- Carries the rotor of a small servo motor, drives a pinion in front and turns an encoder disc behind.
- All positions run rearward from the motor's mounting face.
- Pinion: 5.00 bore, 14 deep, of which the last 0.5 is only 4.8 across, clamped on; its floor stops on the shaft's end at -21.
- Bearings: 5 mm bore, 5 wide, inner rings 8.5 across, from 0.5 to 5.5 and from 61.5 to 66.5. The front one goes on from the front, the rear one from the rear.
- Rotor core: bore 8.00, from 15 to 58, pushed on from the front; it must stop at 58.
- Encoder hub: 5.02 bore, from 70.8 to 78.3, with a radial set screw at 75.5.
- 5,000 rpm; 0.43 N m peak, and 0.63 N m when the machine jams.
- Make 600 yearly.

Run-out decides this part: two bearings, a rotor and a pinion share one axis at 5,000 rpm. The shaft is turned from stainless steel 303. Its ends, journals and core seat are then ground in one holding, on 60 degree centres in both ends.

Strength is no issue. A jam gives 16 x 0.63 / (π x 0.005³) = 26 MPa in the 5 mm end.

The journals are 5.005, a light press in the bearings. The ends are 4.99, so each bearing slides freely until it reaches its seat. Shoulders of 7 mm stop the inner rings.

The core grips on two lands of 8.03, each 5 long, with 7.9 between them. That keeps the pressing force low. A 9.5 collar, 1.5 wide, stops the core at 58.

The rear end lies at 79, just beyond the hub. A flat 0.5 deep and 6 long takes the set screw, so its burr cannot jam the hub.

The part in FreeCAD (millimetres):

```python
"""Motor shaft."""

import math
import FreeCAD as App
import Part
from FreeCAD import Vector

BEARING_PRESS, PASS = 0.005, 0.01               # k5: a journal is this much over its bearing's bore, and what the bearing passes on its way this much under
LEAD = 0.3                                      # lead-in chamfer
ROTOR_L = 42
CORE_BORE = 8
CORE_PRESS = 0.03
CORE_LAND = 5
CORE_RELIEF_D = 7.9
SHAFT_D, SHAFT_L, SHAFT_OUT, SHAFT_SHOULDER_D, SHAFT_COLLAR_D, SHAFT_COLLAR_L = 5, 100, 21, 7, 9.5, 1.5
SHAFT_FLAT, SHAFT_FLAT_L, SHAFT_CENTRE, SHAFT_NOSE = 0.5, 6, 1.6, 0.7
MOTOR_BEARING = (5, 8.5, 16, 5)                 # 625: bore, inner ring, outside, width
X_ROTOR = 16
X_FRONT_BEARING = 0.5
X_REAR_BEARING = 61.5
X_SHAFT_END = SHAFT_L - SHAFT_OUT


def turned(points):
    """The half section of a round piece, from (diameter, z) corners."""
    corners = [Vector(d / 2, 0, z) for d, z in points]
    return Part.Face(Part.makePolygon(corners + corners[:1]))


def centre_hole(depth):
    """The 60 degree hole for the lathe's and the grinder's centres, from z = 0 downward."""
    return Part.makeCone(0, depth * math.tan(math.radians(30)), depth, Vector(0, 0, -depth))


def motor_shaft_profile():
    """z is measured from the motor's mounting face. The core grips on two short lands, which keeps the pressing force low."""
    end_d, journal_d, seat_d = SHAFT_D - PASS, SHAFT_D + BEARING_PRESS, CORE_BORE + CORE_PRESS
    front, collar, rear = X_FRONT_BEARING + MOTOR_BEARING[3], X_ROTOR + ROTOR_L, X_REAR_BEARING + MOTOR_BEARING[3]
    return [(0, -SHAFT_OUT), (end_d - 2 * SHAFT_NOSE, -SHAFT_OUT), (end_d, SHAFT_NOSE - SHAFT_OUT), (end_d, X_FRONT_BEARING), (journal_d, X_FRONT_BEARING), (journal_d, front),
            (SHAFT_SHOULDER_D, front), (SHAFT_SHOULDER_D, X_ROTOR - 1.5), (seat_d, X_ROTOR), (seat_d, X_ROTOR + CORE_LAND), (CORE_RELIEF_D, X_ROTOR + CORE_LAND),
            (CORE_RELIEF_D, collar - CORE_LAND), (seat_d, collar - CORE_LAND), (seat_d, collar), (SHAFT_COLLAR_D, collar), (SHAFT_COLLAR_D, collar + SHAFT_COLLAR_L),
            (SHAFT_SHOULDER_D, collar + SHAFT_COLLAR_L), (SHAFT_SHOULDER_D, X_REAR_BEARING), (journal_d, X_REAR_BEARING), (journal_d, rear), (end_d, rear),
            (end_d, X_SHAFT_END - LEAD), (end_d - 2 * LEAD, X_SHAFT_END), (0, X_SHAFT_END)]


shaft = turned(motor_shaft_profile()).revolve(Vector(0, 0, 0), Vector(0, 0, 1), 360)

hole = centre_hole(SHAFT_CENTRE)
shaft = shaft.cut(hole.translated(Vector(0, 0, X_SHAFT_END)))
shaft = shaft.cut(hole.rotated(Vector(0, 0, 0), Vector(1, 0, 0), 180).translated(Vector(0, 0, -SHAFT_OUT)))

flat = Part.makeBox(SHAFT_D, SHAFT_D, SHAFT_FLAT_L,
                    Vector(-SHAFT_D / 2, SHAFT_D / 2 - SHAFT_FLAT, X_SHAFT_END - SHAFT_FLAT_L))     # flat for the disc hub's set screw
shaft = shaft.cut(flat)

result = shaft
Part.show(result)
```
